The sump closes the hole in a dishwasher's tub floor and connects the pumps. x from the machine's centre, y to the rear, z up from the floor's underside.
- Hole: radius 125 about (0, −40); flat sheet around it to radius 146.
- Filter cup, 70 mm wide, at (0, −90), standing at z −68.5, with a 145 mm screen round its top. Its two wings turn under 4.2 mm shoulder screws at (75.2, −117.4) and (−75.2, −62.6), which hold cup and screen down.
- Wash pump, 28 mm pipe ends facing −x: suction (82, −90, −54.5), return (82, 10, −35.5).
- Drain pump, 28 mm port: (−70, −90, −83.5).
- Fill hose, 10 mm bore, from the left: end (−47, −90, −35.5).
- The returned water goes to an 82 mm distributor disc on the axis (13, 37.5). Its motor, with a 6 mm shaft, mounts below at z −55.5, on two 4.2 mm tapping screws 58 mm apart in x.
- A water sensor with its own seal plugs into a 10 mm hole in the floor of the disc's chamber, from below, at (13, 70.5).
- Water above z 20.5 must spill to the leak tray, whose floor is at z −110. A separate bell cap over the brim keeps spray and steam in.
- 70 °C, detergent, 0.4 bar. 200,000 a year.

So many connections call for one PP injection moulding, with slides for the side spigots; any joint saved is a leak saved.

A round deck hangs 5 mm under the tub floor. Ten screw posts set that gap, and so the squeeze of the lip seal, which lies inside a 4.4 mm rim.

The filter well has a radius of 42 mm, which leaves a ring of water round the cup for the wash pump. Below the cup's ledge it narrows to a pit about 51 mm wide. The drain spigot opens there, at the lowest point, where soil collects.

A second chamber, of 42 mm radius, takes the heated water to the distributor disc. Its floor has an O-ring seat for the shaft and two bosses for the motor.

An upright pipe of 28 mm bore has its brim at the spill height and leads an overfill down to the tray.

The part in CadQuery (millimetres):

```python
"""Sump. z = 0 is the deck's top, 5 mm below the tub floor's underside; constants that end in _Z are heights above the ground."""

from math import cos, radians, sin, tan
import cadquery as cq

WALL = 2.5
PILOT = 3.3
BOSS = 9
TUB_T = 0.5
FLOOR_Z = 140
LIP_Z = 160
FUNNEL = 6
SUMP_R = 146
SEAL_GAP = 5
CENTRE_Y = 15
SUMP_Y, DECK_Z, SUMP_FIX_R = -40, FLOOR_Z - FUNNEL - TUB_T - SEAL_GAP, 131.5
SUMP_FIX_ANGLES = 0, 34, 64, 100, 140, 180, 216, 252, 288, 324  # clear of the side spigots below and the spray arms' pipes above
OVERFLOW, OVERFLOW_D, OVERFLOW_Z = (-72, 5), 28, LIP_Z - 6
WELL_Y = -90
WELL_R = 42
BASIN_R = 70
SEAT_Z = 65
WELL_Z = 35
SCREEN_SEAT = 0.7
LOCK_R = 80
LOCK_ANGLE = -20
PORT_R, CHAMBER_R, CHAMBER_Z, MOTOR_FIX, SENSOR_R, SHAFT = 26, 42, 78, 29, 33, 6
DIVERTER = PORT_R * cos(radians(60)), CENTRE_Y + PORT_R * sin(radians(60))
SPIGOT = 28
HOSE = 13
HOSE_BORE = 10
FILL_BORE = 8
SUCTION_Z = 79
PRESSURE_Y = 10
PRESSURE_Z = 98
PUMP_X = 78
DRAIN_Z, DRAIN_X, FILL_Z, FILL_X = 50, -66, 98, -62
CENTRE = [(0, 0)]
SIDES = (-1, 1)


def polar(r, count, start=0, about=(0, 0)):
    return [(about[0] + r * cos(a), about[1] + r * sin(a)) for a in (radians(start + 360 * i / count) for i in range(count))]


def outline(*corners):
    """A sketch through corners (x, y) or (x, y, radius)."""
    points = [corner[:2] for corner in corners]
    sketch = cq.Sketch().polygon(points + points[:1])
    for x, y, radius in (corner for corner in corners if len(corner) == 3):
        sketch = sketch.vertices(cq.selectors.NearestToPointSelector((x, y, 0))).fillet(radius).reset()
    return sketch


def turned(*corners, at=CENTRE):
    """Revolves a half section (r, z) at each place."""
    solid = cq.Workplane("XZ").placeSketch(outline(*corners)).revolve(360, (0, 0, 0), (0, 1, 0)).val()
    return cq.Workplane("XY").pushPoints(at).eachpoint(lambda loc: solid.moved(loc))


def posts(d, start, end, at=CENTRE, draft=0):
    """Round posts between two levels, narrowing by the draft."""
    tip = d / 2 - abs(end - start) * tan(radians(draft))
    return turned((0, start), (d / 2, start), (tip, end), (0, end), at=at)


SUMP_FIX = [polar(SUMP_FIX_R, 1, angle, (0, SUMP_Y))[0] for angle in SUMP_FIX_ANGLES]
LOCKS = polar(LOCK_R, 2, LOCK_ANGLE, (0, WELL_Y))


def sump_spigots():
    """Each side spigot: its y and z, where it starts and ends in x, and its diameter."""
    return [(WELL_Y, SUCTION_Z, 30, PUMP_X, SPIGOT), (PRESSURE_Y, PRESSURE_Z, 20, PUMP_X, SPIGOT),
            (WELL_Y, DRAIN_Z, -15, DRAIN_X, SPIGOT), (WELL_Y, FILL_Z, -35, FILL_X, HOSE_BORE)]


def spigot(y, z, root, end, d, bore=False):
    """The outside of a hose spigot along x, or its bore."""
    if bore:
        body = posts(d - 4 if d > HOSE else FILL_BORE, end, root, draft=0.5)
    else:
        body = posts(d + 0.6, root, end, draft=0.5)
    return body.rotate((0, 0, 0), (0, 1, 0), 90).translate((0, y, z))


well, seat, floor, chamber = [(0, WELL_Y)], SEAT_Z - DECK_Z, WELL_Z - DECK_Z, CHAMBER_Z - DECK_Z
motor = [(DIVERTER[0] + s * MOTOR_FIX, DIVERTER[1]) for s in SIDES]
spigots = [(y, z - DECK_Z, *rest) for y, z, *rest in sump_spigots()]

sump = turned((0, 0), (SUMP_R - 2, 0), (SUMP_R - 1.9, SEAL_GAP - 0.6), (SUMP_R - 0.1, SEAL_GAP - 0.6), (SUMP_R, 0),
              (SUMP_R, -2.2), (0, -4.2), at=[(0, SUMP_Y)])
sump = sump.union(
    turned((0, -1), (BASIN_R + 3, -1), (BASIN_R + 2, -10, 4), (WELL_R + WALL, -18, 2), (WELL_R + WALL - 1, seat - WALL, 3),
           (26 + WALL, seat - WALL), (25.5 + WALL, floor, 3), (0, floor), at=well)
).union(
    turned((0, -1), (CHAMBER_R + 6, -1), (CHAMBER_R + 6, -5), (CHAMBER_R + WALL, -6), (CHAMBER_R + WALL - 1, chamber, 3),
           (0, chamber), at=[DIVERTER])
)
for each in spigots:
    sump = sump.union(spigot(*each))
sump = sump.cut(
    turned((0, 0), (BASIN_R + 3, 0), (BASIN_R + 3, -SCREEN_SEAT), (BASIN_R, -SCREEN_SEAT), (BASIN_R - 0.4, -8, 1.5), (WELL_R, -16, 4),
           (WELL_R - 1, seat, 0.5), (26, seat), (25.5, floor + WALL, 0.5), (0, floor + WALL), at=well)
).cut(
    turned((0, 0), (CHAMBER_R + 3, 0), (CHAMBER_R + 3, -WALL), (CHAMBER_R, -WALL), (CHAMBER_R - 1, chamber + WALL, 0.5),
           (0, chamber + WALL), at=[DIVERTER])
)
for each in spigots:
    sump = sump.cut(spigot(*each, bore=True))
for places, top in ((SUMP_FIX, SEAL_GAP), (LOCKS, 0)):
    sump = sump.union(posts(BOSS, -2, top - 15.5, places, draft=0.5))
sump = sump.union(posts(BOSS, 0, SEAL_GAP, SUMP_FIX, draft=0.5))  # the floor is screwed down on these, and they set the seal's squeeze
for places, top in ((SUMP_FIX, SEAL_GAP), (LOCKS, 0)):
    sump = sump.cut(posts(PILOT, top, top - 13.2, places))
r, brim = OVERFLOW_D / 2, OVERFLOW_Z - DECK_Z  # an overfill runs down this pipe and drops into the leak tray
sump = (
    sump.union(turned((r + 0.3, brim), (r + 2.2, brim), (r + 2.5, 0), (r + 2.1, -40), (r + 0.4, -40), (r, 0), at=[OVERFLOW]))
    .cut(posts(OVERFLOW_D + 0.1, -5, 0, [OVERFLOW], draft=0.5))
    .union(posts(BOSS, chamber + WALL, chamber + 15, motor, draft=0.5))
    .cut(posts(PILOT, chamber, chamber + 12.5, motor))
    .union(posts(14, chamber + WALL, chamber + 5, [DIVERTER], draft=1))
    .cut(posts(SHAFT + 3.3, chamber, chamber + 2.7, [DIVERTER]))  # O-ring seat
    .cut(posts(SHAFT + 0.5, chamber, chamber + 5, [DIVERTER]))
    .cut(posts(10, chamber, chamber + WALL, [(DIVERTER[0], DIVERTER[1] + SENSOR_R)]))
)

result = sump
```
